- Links a lifting carriage to the two rail blocks that guide a robot's reach arm.
- Datum: lift axis, plate underside z = 0, mm.
- Rail blocks below: 42 x 32, centred at x = -76 and 46, y = 8; M3 threads on 20 x 25. They must lie in line.
- Carriage above, at z = 12: x = ±22, slot 40.04 wide centred on y = 8; M5 screws from above at x = ±15.5, y = -7 and 21.
- Lift coupler on the axis: 16 mm sleeve, 23 mm flange with flats 19 apart, 3.9 thick, under the carriage; 0.5 float.
- Absorber block below: x = -153 to -68, y = -66 to -10; M5 threads at x = -96 and -76, y = -41 and -16. It takes 500 N along x.
- Arm's tilting moment: 30 N m.
- 300 a year.

The two blocks stand 122 mm apart to share the arm's moment, while the carriage is only 44 mm deep. The plate has to overhang it at both ends. The front block pushes with about 250 N, 54 mm out: 13.5 N m on a 40 x 12 mm section, or 14 N/mm². That suits 6061, milled from plate.

Its 40 mm width registers in the carriage slot. A ledge 2 mm deep runs along the underside at y = 24, and both blocks are pushed against it before their screws are tightened, so the rail can't bind. A wing at the front reaches to y = -48 for the absorber block's screws.

The coupler gets a 17 mm hole and a pocket 4 mm deep and 20 mm wide, which lets the flange float but not turn. Block and absorber-block screws are sunk from above.

The model, in build123d:

```python
"""Slide plate."""

from build123d import *

Z = Vector(0, 0, 1)
STANDING = (Align.CENTER, Align.CENTER, Align.MIN)
CLEARANCE = {3: 3.4, 4: 4.5, 5: 5.5, 6: 6.6, 8: 9, 10: 11}  # ISO 273 medium
SINK, SINK_DEEP = {3: 6.5, 4: 8, 5: 10, 6: 11, 8: 14}, {4: 4.5, 5: 6, 6: 6.5, 8: 9}  # counterbores
ARM_Y = 8
BLOCK_WIDE = 32
BLOCK_HOLES = (20, 25)
BLOCK_X = (-76, 46)
SLIDE_THICK = 12
SLIDE_WIDE = 40
SLIDE_FRONT = -104
SLIDE_REAR = 66
SLIDE_WING = -48
LEDGE_HIGH = 2
DECK_SCREWS = [(x, y) for x in (-15.5, 15.5) for y in (-7, 21)]
COUPLER_D = 16
COUPLER_FLANGE = 23
COUPLER_FLATS = 19
COUPLER_RIM = 4
COUPLER_FLOAT = 1
CUSHION_X = (-153, -68)
CUSHION_SCREWS = [(x, y) for x in (-96, -76) for y in (-41, -16)]


def facing(at, way, across=None):
    """A place whose z points along way."""
    return Plane(Vector(at), x_dir=across, z_dir=way).location


def block(xs, ys, zs, mode=Mode.ADD):
    with Locations((sum(xs) / 2, sum(ys) / 2, sum(zs) / 2)):
        Box(abs(xs[1] - xs[0]), abs(ys[1] - ys[0]), abs(zs[1] - zs[0]), mode=mode)


def boss(d, at, way, length, mode=Mode.ADD):
    with Locations(facing(at, way)):
        Cylinder(d / 2, length, align=STANDING, mode=mode)


def bore(d, at, way, depth, lead_in=0):
    """A flat-bottomed or through hole."""
    boss(d, at, way, depth, Mode.SUBTRACT)
    if lead_in:
        with Locations(facing(at, way)):
            Cone(d / 2 + lead_in, d / 2, lead_in, align=STANDING, mode=Mode.SUBTRACT)


def counterbored(size, at, way, through, sink=None):
    bore(CLEARANCE[size], at, way, through)
    bore(SINK[size], at, way, sink or SINK_DEEP[size])


def corners(sketch, *points):
    """The sketch's vertices nearest to the points."""
    return [sketch.vertices().sort_by_distance(Vector(*point))[0] for point in points]


BLOCK_SCREWS = [(x + sx * BLOCK_HOLES[0] / 2, ARM_Y + sy * BLOCK_HOLES[1] / 2) for x in BLOCK_X for sx in (-1, 1) for sy in (-1, 1)]
BLOCK_SINK = 5.5

near, far, wing = ARM_Y - SLIDE_WIDE / 2, ARM_Y + SLIDE_WIDE / 2, CUSHION_X[1]
with BuildPart() as plate:
    with BuildSketch() as plan:
        Polygon((SLIDE_FRONT, SLIDE_WING), (wing, SLIDE_WING), (wing + near - SLIDE_WING, near), (SLIDE_REAR, near), (SLIDE_REAR, far), (SLIDE_FRONT, far), align=None)
        fillet(corners(plan, (wing + near - SLIDE_WING, near)), 10)
        fillet(corners(plan, (SLIDE_FRONT, SLIDE_WING), (SLIDE_FRONT, far), (SLIDE_REAR, near), (SLIDE_REAR, far)), 3)
    extrude(amount=SLIDE_THICK)
    extrude(plan.sketch, -LEDGE_HIGH)
    block((SLIDE_FRONT, SLIDE_REAR), (SLIDE_WING, ARM_Y + BLOCK_WIDE / 2), (-LEDGE_HIGH, 0), Mode.SUBTRACT)
    bore(COUPLER_D + COUPLER_FLOAT, (0, 0, SLIDE_THICK), -Z, SLIDE_THICK)
    with BuildSketch(Plane.XY.offset(SLIDE_THICK)):  # it keeps the coupler from turning
        with Locations((0, (COUPLER_FLANGE + COUPLER_FLOAT) / 2)):
            RectangleRounded(COUPLER_FLATS + COUPLER_FLOAT, SLIDE_WIDE, 4.5, align=(Align.CENTER, Align.MAX))
    extrude(amount=-COUPLER_RIM, mode=Mode.SUBTRACT)
    for x, y in DECK_SCREWS:
        bore(5, (x, y, SLIDE_THICK), -Z, SLIDE_THICK)
    for x, y in BLOCK_SCREWS:
        counterbored(3, (x, y, SLIDE_THICK), -Z, SLIDE_THICK, BLOCK_SINK)
    for x, y in CUSHION_SCREWS:
        counterbored(5, (x, y, SLIDE_THICK), -Z, SLIDE_THICK)

result = plate.part
```
